The elbow of a small robot arm is open at the back for service, and this part closes it against dust and spatter; 300 are needed a year. The opening's flat face is 86 mm wide and 147 mm high, with four M4 threads at ±34 mm across and ±64.5 mm up and down from its centre. A 1 mm rubber gasket lies on the face and should be squeezed to 0.8 mm. A round motor end, 38 mm across, stands 8 mm out of the face, centred 43 mm below the middle. The elbow swings between cheeks 92 mm apart, over a saddle 131 mm from its axis, which rises into the cheeks in corners of 36 mm radius. That axis lies 56 mm in front of the face and 11.5 mm below its centre. The only loads are knocks.

The motor end rules out a flat plate, so the cover is a shallow dome. At 300 a year a sand casting in A356 gives that shape from a cheap pattern and stands hot spatter.

The dome rises 13.5 mm above the gasket. With a wall of 3.5 mm, its inside clears the motor by about 3 mm. The outline matches the 86 × 147 face, which leaves 3 mm to each cheek, and the rounded rim clears the saddle by over 24 mm in the middle, but by a little under 3 mm in its corners.

The joint face is milled in two levels. Round each screw a 6.4 mm land bears on the elbow, and the rest lies 0.8 mm back. The lands therefore set the gasket's squeeze, however hard the screws are tightened.

Each screw passes through a solid boss and has 4.8 mm of metal under its head. The heads sit in 8 mm notches that run out through the sides, so a milling cutter reaches them easily and nothing stands proud.

CAD program (build123d, mm):

```python
"""Elbow rear cover.

The origin lies on the elbow's axis, midway between the cheeks; x looks forward, y to the left and z up.
The elbow's rear face is at x = -56, with its centre at z = 11.5, and the cover rises from it toward -x.
"""

import math
from collections import namedtuple
from functools import cache
from build123d import *

def polar(radius, angle, about=(0, 0)):
    return about[0] + radius * math.cos(math.radians(angle)), about[1] + radius * math.sin(math.radians(angle))


def corners(a, b, about=(0, 0)):
    return [(about[0] + i * a, about[1] + j * b) for i, j in ((1, 1), (-1, 1), (-1, -1), (1, -1))]


STOCK = 1.5  # left on cast faces that are machined
COVER_WALL = 3.5
LEAD_IN = 0.5
GASKET_GAP = 0.8
LAND = {3: 5, 4: 6.4}  # round each screw a cover bears metal on metal, which sets the squeeze
PITCH = {3: 0.5, 4: 0.7, 5: 0.8, 6: 1, 8: 1.25, 10: 1.5}
CLEAR = {3: 3.4, 4: 4.5, 5: 5.5, 6: 6.6, 10: 11}
COUNTERBORE = {3: 6.4, 4: 8}
COUNTERSINK = {3: 6.8, 4: 9}  # ISO 10642
COVER_SEAT = 4  # under the heads of the M4 cover screws
ELBOW_HALF, ELBOW_EDGE = 43, 6
ELBOW_X, ELBOW_Z = (-56, 82), (-62, 85)
ELBOW_REAR_SCREWS = [(y, z) for y in (-34, 34) for z in (ELBOW_Z[0] + 9, ELBOW_Z[1] - 9)]
ELBOW_REAR_COVER = [(0, 0), (5, 0.2), (9, 1.5), (12, 4.5), (13.5, 10)]  # height, inset


def plane_at(axis, level):
    """The sketch plane square to an axis; its two coordinates are the other two, in the order x, y, z."""
    return {"x": Plane.YZ.offset(level), "y": Plane.XZ.offset(-level), "z": Plane.XY.offset(level)}[axis]


def placed(axis, level, at, way=1):
    """A location on that plane whose z looks along the axis (way 1) or against it."""
    plane = plane_at(axis, level)
    return Plane(plane.from_local_coords(at), plane.x_dir, Vector(*(way * (axis == a) for a in "xyz"))).location


def chain(circles, inset=0):
    """The outline that runs anticlockwise round circles (a, b, radius) on their tangents; a negative radius is hollow."""
    pairs = zip(circles, circles[1:] + circles[:1])
    normals = [math.degrees(math.atan2(q[1] - p[1], q[0] - p[0]) - math.acos((p[2] - q[2]) / math.dist(p[:2], q[:2]))) for p, q in pairs]
    with BuildSketch() as sketch:
        with BuildLine():
            for k, (*at, radius) in enumerate(circles):
                enter, leave, after = normals[k - 1], normals[k], circles[(k + 1) % len(circles)]
                turn = (leave - enter) % 360 if radius > 0 else -((enter - leave) % 360)
                ThreePointArc(*(polar(radius - inset, enter + turn * part, at) for part in (0, 0.5, 1)))
                Line(polar(radius - inset, leave, at), polar(after[2] - inset, leave, after[:2]))
        make_face()
    return sketch.sketch.face()


def rounded(points, radius):
    return chain([(*point, radius) for point in points])


def oblong(box, radius, inset=0):
    a0, b0, a1, b1 = box
    radius = max(radius - inset, 1.5)
    return rounded(corners((a1 - a0) / 2 - inset - radius, (b1 - b0) / 2 - inset - radius, ((a0 + a1) / 2, (b0 + b1) / 2)), radius)


def stack(axis, *sections, smooth=False):
    """A loft along an axis through (level, outline) sections."""
    with BuildPart() as body:
        loft([plane_at(axis, level) * outline for level, outline in sections], ruled=not smooth)
    return body.part


def prism(axis, outline, start, end):
    with BuildPart() as body:
        extrude(plane_at(axis, start) * outline, end - start, dir=[axis == a for a in "xyz"])
    return body.part


def turned(profile):
    """A solid of revolution about z from (radius, z) points."""
    with BuildPart() as body:
        with BuildSketch(Plane.XZ):
            with BuildLine():
                Polyline(profile, close=True)
            make_face()
        revolve(axis=Axis.Z)
    return body.part


def posts(axis, points, d, start, end, taper=0):
    """Round bosses or holes from one level to another, narrowing by taper."""
    height, shrink = abs(end - start), abs(end - start) * math.tan(math.radians(taper))
    post = Solid.make_cone(d / 2, d / 2 - shrink, height) if taper else Solid.make_cylinder(d / 2, height)
    return [placed(axis, start, at, math.copysign(1, end - start)) * post for at in points]


def less(body, *tools):
    with BuildPart() as rest:
        add(body)
        add(list(tools), mode=Mode.SUBTRACT)
    return rest.part


Cut = namedtuple("Cut", "kind name axis start end at size", defaults=[0])
TAP_RUNOUT = 2.5  # pitches of drilled hole under a blind thread
DRILL_POINT = 0.18  # of the diameter, 140 degrees


def box_round(outline):
    extent = outline.bounding_box()
    return [round(size) for size in (extent.min.X - 4, extent.min.Y - 4, extent.max.X + 4, extent.max.Y + 4)]


def cutters(cut):
    """The metal that a feature takes away."""
    kind, _, axis, start, end, at, size = cut
    depth, r = abs(end - start), (size[1] if kind == "ring" else size) / 2
    if kind == "face":
        return [prism(axis, oblong(at, 0), start, end)]
    if kind == "relief":
        return [less(prism(axis, oblong(box_round(at[0]), 0), start, end), *posts(axis, at[1], size, start, end))]
    if kind == "pocket":
        return [prism(axis, rounded(at, size), start, end)]
    if kind == "slot":
        return [prism(axis, rounded(list(ends), r), start, end) for ends in at]
    if kind == "groove":
        with BuildSketch() as groove:
            with BuildLine(mode=Mode.PRIVATE) as middle:
                CenterArc((0, 0), at[0], at[1], at[2] - at[1])
            SlotArc(middle.wire(), size)
        return [prism(axis, groove.sketch.face(), start, end)]
    if kind == "ring":
        profile = [(size[0] / 2, 0), (r, 0), (r, depth), (size[0] / 2, depth)]
    elif kind == "bore":
        profile = [(0, 0), (r + LEAD_IN, 0), (r, LEAD_IN), (r, depth), (0, depth)]
    elif kind == "tap":
        core, floor = r - PITCH[size] / 2, depth + TAP_RUNOUT * PITCH[size]
        profile = [(0, 0), (r, 0), (r, depth), (core, depth), (core, floor), (0, floor + 2 * core * DRILL_POINT)]
    elif kind == "countersunk":
        rim, hole = COUNTERSINK[size] / 2, CLEAR[size] / 2
        profile = [(0, 0), (rim, 0), (hole, rim - hole), (hole, depth), (0, depth)]
    elif kind in ("drill", "ream"):
        profile = [(0, 0), (r, 0), (r, depth), (0, depth + size * DRILL_POINT)]
    else:
        profile = [(0, 0), (r, 0), (r, depth), (0, depth)]
    tool = turned(profile)
    return [placed(axis, start, point, math.copysign(1, end - start)) * tool for point in at]


def notches(outline, screws):
    """From each screw square out through the nearest edge."""
    edge = [outline.outer_wire().closest_points(Vertex(*at, 0))[0] for at in screws]
    return [(at, (round(out.X, 1), round(out.Y, 1))) for at, out in zip(screws, edge)]


def cover_cuts(axis, seam, way, outline, screws, m, seat, height):
    """A cover's lands, the seat of its gasket, and the notches in which its screws sit."""
    face = seam + way * GASKET_GAP
    return [
        Cut("face", "lands", axis, seam - way * STOCK, seam, box_round(outline)),
        Cut("relief", "seat of the gasket", axis, seam, face, (outline, screws), LAND[m]),
        Cut("drill", "cover screws", axis, seam, face + way * (seat + 1), screws, CLEAR[m]),
        Cut("slot", "notches for the screw heads", axis, face + way * height, face + way * seat, notches(outline, screws), COUNTERBORE[m]),
    ]


def dished(axis, outline, face, way, rows, wall=0):
    """A cover's dome from (height, inset) rows, or the room inside it; it starts in the stock of the lands."""
    sections = [(-GASKET_GAP - STOCK - bool(wall), rows[0][1] + wall)]
    for k in range(1, len(rows)):
        (h0, i0), (height, inset), (h1, i1) = rows[k - 1], rows[k], rows[min(k + 1, len(rows) - 1)]
        lean = math.atan2(i1 - i0, h1 - h0)
        sections.append((height - wall * math.sin(lean), inset + wall * math.cos(lean)))
    return stack(axis, *[(face + way * height, outline(inset)) for height, inset in sections], smooth=True)


def elbow_rear_outline(inset):
    return oblong((-ELBOW_HALF, ELBOW_Z[0], ELBOW_HALF, ELBOW_Z[1]), ELBOW_EDGE + 1, inset)


@cache
def elbow_rear_cover_skin():
    return dished("x", elbow_rear_outline, ELBOW_X[0] - GASKET_GAP, -1, ELBOW_REAR_COVER)


@cache
def elbow_rear_cover_room():
    face = ELBOW_X[0] - GASKET_GAP
    return less(dished("x", elbow_rear_outline, face, -1, ELBOW_REAR_COVER, COVER_WALL), *posts("x", ELBOW_REAR_SCREWS, 18, face - 15, face + 4, 2))


def elbow_rear_cover_cuts():
    *joint, heads = cover_cuts("x", ELBOW_X[0], -1, elbow_rear_outline(0), ELBOW_REAR_SCREWS, 4, COVER_SEAT, 14)
    return [*joint, heads._replace(at=[((y, z), (math.copysign(ELBOW_HALF, y), z)) for y, z in ELBOW_REAR_SCREWS])]


blank = less(elbow_rear_cover_skin(), elbow_rear_cover_room())
cuts = elbow_rear_cover_cuts()

with BuildPart() as piece:
    add(blank)
    for kinds in (("face", "ring"), ("relief",), ("pocket", "slot", "groove", "sink"), ("bore",), ("drill", "ream", "tap", "tap through")):
        if tools := [tool for cut in cuts if cut.kind in kinds for tool in cutters(cut)]:
            add(tools, mode=Mode.SUBTRACT)

result = piece.part
```
